A carriage inside a flat vacuum chamber is guided by ball bearings that stand out from its side edges. Each needs a short axle. Datum: the carriage plate's edge, measured outward.

- Plate: 304 stainless, 13.3 mm thick, with a 6 mm hole 14 mm deep in its edge, vented at the bottom.
- Bearing: 12 mm bore, 28 mm outside, 8 mm wide. Only its outer ring may turn.
- Washer between plate and bearing: 8.4 mm bore, 16 mm outside, 1.6 mm thick.
- The chamber's side wall is 13 mm from the plate's edge.
- Load: up to 60 N across the bearing.
- Ultra-high vacuum, no grease, baked at 150 °C. It must not work loose.
- 3,200 a year.

Outside the bearing only 3.4 mm is left, too little for a nut and hardly enough for a clip, so the stub has a head and everything is threaded on from the other end: bearing first, then washer. Pressing the stub into the plate locks the lot.

It is turned in one piece. The press seat is 6.03 mm in diameter and 10 mm long, with a 0.5 mm chamfer to start it. A step of 8.2 mm carries the washer, then comes the 12 mm journal, 8 mm long like the bearing. The head is 16 mm wide, which holds the inner ring, and only 1.2 mm thick. The stub ends 10.8 mm out, 2.2 mm short of the wall.

Bronze presses dry into stainless without seizing. Strength is no issue: 60 N, acting 5.6 mm from the plate, bends the 6 mm seat with about 16 MPa.

The model, in OpenSCAD:

```openscad
// Runner stub.

$fn = 96;

// ISO 7089
WASHER_BORE = 8.4;
WASHER_D = 16;
WASHER_T = 1.6;

RUNNER = [12, 28, 8];
PIN_D = 6;
STUB_L = 10;
STUB_HEAD_T = 1.2;

PIN_CHAMFER = 0.5;
RUNNER_CHAMFER = 0.3;

STUB_HEAD = WASHER_T + RUNNER[2];

pin_r = (PIN_D + 0.03) / 2;            // press seat
shoulder_r = (WASHER_BORE - 0.2) / 2;  // shoulder
runner_r = RUNNER[0] / 2;
head_r = WASHER_D / 2;

// The section that is revolved about z, as [radius, z].
module stub_section() {
    polygon([
        [0, -STUB_L],
        [pin_r - PIN_CHAMFER, -STUB_L],
        [pin_r, -STUB_L + PIN_CHAMFER],
        [pin_r, 0],
        [shoulder_r, 0],
        [shoulder_r, WASHER_T],
        [runner_r - RUNNER_CHAMFER, WASHER_T],
        [runner_r, WASHER_T + RUNNER_CHAMFER],
        [runner_r, STUB_HEAD],
        [head_r, STUB_HEAD],
        [head_r, STUB_HEAD + STUB_HEAD_T],
        [0, STUB_HEAD + STUB_HEAD_T]
    ]);
}

rotate_extrude()
    stub_section();
```
